Before solder wire reaches its feed wheels it passes an optical wire sensor. One of these guides stands at each end of the sensor and keeps the wire in line.

- Datum: the housing face that the sensor lies on. The sensor's base is 3 mm thick, with a 3.2 mm hole at each guide; below each hole is an M3 thread 7.5 mm deep.
- The wire runs 10.5 mm above the face, straight over the hole. It is 0.5 to 1.2 mm thick.
- The sensor's body starts 4.3 mm from the guide's axis.
- The guide must also hold the sensor down, and its opening must line up with the wire once all is tight.
- If the reel jams, the wire pulls sideways with up to 29 N.
- 1,200 a year.

A screwed post stops turning wherever its thread runs out, yet its eye has to face along the wire. So the post has no shoulder that seats. Its M3 stud goes through the sensor's base and 5 mm into the housing, the eye is turned into line, and a nut on the same stud locks it and presses the sensor down. The 6 mm head starts 4.5 mm above the base, which leaves 2.1 mm over the 2.4 mm nut.

The eye is 1.6 mm, enough for 1.2 mm wire, and has 2.2 mm of metal on each side. Sharp rims would shave the soft solder that the reel pulls sideways over them, so both are rounded to a radius of 0.3 mm. At 3 mm radius the head clears the sensor's body by 1.3 mm.

It is turned from free-cutting stainless 303, which flux does not rust, and the eye is drilled in a jig. A jammed reel bends the thread's core just above the nut: 29 × 5.1 / 1.34 mm³ = 110 N/mm².

CAD program (FreeCAD, mm):

```python
"""Wire guide. Its nut locks it with the eye in line, and holds the wire sensor down.

Its origin lies on top of the sensor's base, 3 mm above the housing face; +z points away from the housing.
"""

import FreeCAD as App
import Part
from FreeCAD import Vector

LEAD_IN = 0.3
BODY_XS = (-5, 3, 13)
WIRE_X = 23.5

GUIDE_POST_STUD, GUIDE_POST_NECK, SWITCH_BASE = 8, 4.5, 3
GUIDE_POST_TOP = 13
EYE_Z = WIRE_X - BODY_XS[2] - SWITCH_BASE

stud = Part.makeCylinder(3 / 2, GUIDE_POST_STUD + GUIDE_POST_NECK, Vector(0, 0, -GUIDE_POST_STUD))
head = Part.makeCylinder(6 / 2, GUIDE_POST_TOP - GUIDE_POST_NECK, Vector(0, 0, GUIDE_POST_NECK))
post = stud.fuse(head).removeSplitter()

ends = [e for e in post.Edges
        if min(abs(e.CenterOfMass.z + GUIDE_POST_STUD), abs(e.CenterOfMass.z - GUIDE_POST_TOP)) < 0.01]
post = post.makeChamfer(LEAD_IN, ends)

eye = Part.makeCylinder(1.6 / 2, 8, Vector(0, 4, EYE_Z), Vector(0, -1, 0))  # starts and ends 1 mm clear of the head
post = post.cut(eye)

# the eye's two rims, so that they don't shave the solder
rims = [e for e in post.Edges if abs(e.CenterOfMass.y) > 2 and abs(e.CenterOfMass.z - EYE_Z) < 0.8]
post = post.makeFillet(0.3, rims)

result = post
Part.show(result)
```
